A battery robot has a steered front fork that a long tension spring pulls to one side. We need the fixed anchor for that spring, under the robot's steel deck plate. The spring hooks into an M10 eye bolt that lies level, 40.5 mm below the deck's underside, and is adjusted by two M10 nuts, 16 across flats, one on each side of the anchor. The pull runs along the bolt to within 5° and reaches about 450 N at full steering lock. It varies with every corner. The place is indoors, dusty and open to the floor. We need 200 a year.

The eye bolt needs a flat face on both sides for its nuts, so the lug is a plain plate standing square to the pull, with an 11 mm hole for the M10 thread. It is laser-cut from 9.53 mm S235 and welded to the deck along its top edge.

The pull bends the plate most at the weld: 450 N × 40.5 mm = 18 N·m. The plate is therefore widest there, 64 mm, and tapers to 32 mm at the foot, where it only has to carry the nuts. At the weld the stress is 18,225 / (64 × 9.53² / 6) = 19 MPa, which leaves ample room for a load that changes all day. The foot ends 18 mm below the hole's centre, so the nuts, 18.5 across corners, bear fully. The lower corners are rounded to 10 mm.

The model, in build123d:

```python
"""Spring lug, drawn lying flat. The origin is the hole's centre on one face; y points up to the deck's underside, at y = 40.47, and z runs along the eye bolt.
DECK_Z (the deck's top), UNDER_Z (its underside) and SPRING_Z (the eye bolt) are heights above the floor."""

from build123d import *

PLATE = 9.53
CLEAR = {3: 3.4, 4: 4.5, 5: 5.5, 6: 6.6, 8: 9, 10: 11, 12: 13.5, 16: 17}  # clearance holes, ISO 273
DECK_Z = 300
UNDER_Z = DECK_Z - PLATE
SPRING_Z = 250


def outline(*points):
    """A polygon; a third number rounds that corner."""
    with BuildSketch() as sketch:
        Polygon(*(p[:2] for p in points), align=None)
        for x, y, *radius in points:
            if any(radius):
                fillet(sketch.vertices().sort_by_distance((x, y, 0))[0], radius[0])
    return sketch.sketch


def mirrored(*half):
    """The corners of an outline that is symmetric about x = 0."""
    return [*half, *((-p[0], *p[1:]) for p in half[::-1] if p[0])]


def holes(d, points, plane=Plane.XY, reach=30):
    """Cuts round holes square to a plane, this far to each side of it."""
    with Locations(plane), Locations(*points):
        Cylinder(d / 2, 2 * reach, mode=Mode.SUBTRACT)


with BuildPart() as lug:
    extrude(outline(*mirrored((16, -18, 10), (32, UNDER_Z - SPRING_Z))), PLATE)
    holes(CLEAR[10], [(0, 0)])

result = lug.part
```
